- The lever that swings a harvester's saw bar must hold its cylinder's pin from both sides. This part is the second side.
- Pin: 20 mm. The lever itself lies 25 mm away, parallel, and holds the pin's other end.
- A round post, 30 mm thick, stands on the lever and carries this part. Its axis is 38 mm from the pin's.
- The cylinder's rod eye, 20 mm in radius and 24 mm wide, turns in the gap.
- The saw's hub, 124 mm across, stands beside it: its axis is 110 mm from the pin's, 64° round from the post's direction.
- A deck lies 40 mm above the post's end.
- The cylinder pulls 11.5 kN at peak, half of it here.
- Sawdust, chain oil and chips. 150 a year.

Only two places matter here, the pin and the post, so the outline is two arcs joined by straight lines. It is laser-cut from 10 mm wear plate.

Round the pin the radius is 22 mm, which leaves 12 mm beside the hole. Half the pull, 5.75 kN, presses on 20 x 10 mm with 29 MPa. Round the post the radius is 18 mm. That stands 3 mm past the post, a ledge that keeps the weld from melting the plate's edge.

The worst direction for the pull would be square to the line between pin and post. It would then twist the post's weld with 5.75 kN x 38 mm = 218 Nm. A shorter distance would lower that, but the rod's eye already passes the post with only 38 - 15 - 20 = 3 mm. A fillet on the 3 mm ledge would fill that gap, and the eye would rub on it. So the post's designer is asked for a bevel of 5 mm x 45° at both ends, and the weld is laid in it, flush with the post's side. The post doesn't have these bevels yet, and until it does, this part must not be welded on. Such a ring, 30 mm outside and 20 mm inside, bears the twist with 51 MPa. At the lever's end the pull also bends the ring, with 5.75 kN x 30 mm = 173 Nm or 81 MPa; with the twist that makes 120 MPa, a third of what S355 yields at. This part needs no bevel of its own: its flat face closes the groove.

The part stays 19 mm clear of the hub. Its hole is drilled and reamed after welding, in line with the lever's.

The model, in CadQuery:

```python
"""Lever cheek. On its post, it makes a fork of the swing lever.

The origin is on the saw's axis, not the pin's; x runs along the saw bar, and z = 0 is the face that lies on the post.
"""

import math
import cadquery as cq

PLATE = 10
SAW_LEVER = 110
SAW_LEVER_ANGLE = 134
SAW_RAM_PIN = 20


def polar(radius, angle, centre=(0, 0)):
    return centre[0] + radius * math.cos(math.radians(angle)), centre[1] + radius * math.sin(math.radians(angle))


SAW_LEVER_AT = polar(SAW_LEVER, SAW_LEVER_ANGLE)
POST_REACH, POST_ANGLE = 38, 250
LEVER_POST_AT, LEVER_POST_D = polar(POST_REACH, POST_ANGLE, SAW_LEVER_AT), 30

PIN_EYE = 22
POST_EYE = LEVER_POST_D / 2 + 3
# the straight sides touch both eyes at this angle from the line of centres
TANGENT = math.degrees(math.acos((PIN_EYE - POST_EYE) / POST_REACH))

plate = (
    cq.Workplane("XY")
    .moveTo(*polar(PIN_EYE, POST_ANGLE - TANGENT, SAW_LEVER_AT))
    .lineTo(*polar(POST_EYE, POST_ANGLE - TANGENT, LEVER_POST_AT))
    .threePointArc(
        polar(POST_EYE, POST_ANGLE, LEVER_POST_AT),
        polar(POST_EYE, POST_ANGLE + TANGENT, LEVER_POST_AT),
    )
    .lineTo(*polar(PIN_EYE, POST_ANGLE + TANGENT, SAW_LEVER_AT))
    .threePointArc(
        polar(PIN_EYE, POST_ANGLE + 180, SAW_LEVER_AT),
        polar(PIN_EYE, POST_ANGLE - TANGENT, SAW_LEVER_AT),
    )
    .close()
    .moveTo(*SAW_LEVER_AT)
    .circle(SAW_RAM_PIN / 2)
    .extrude(PLATE)
)

result = plate
```
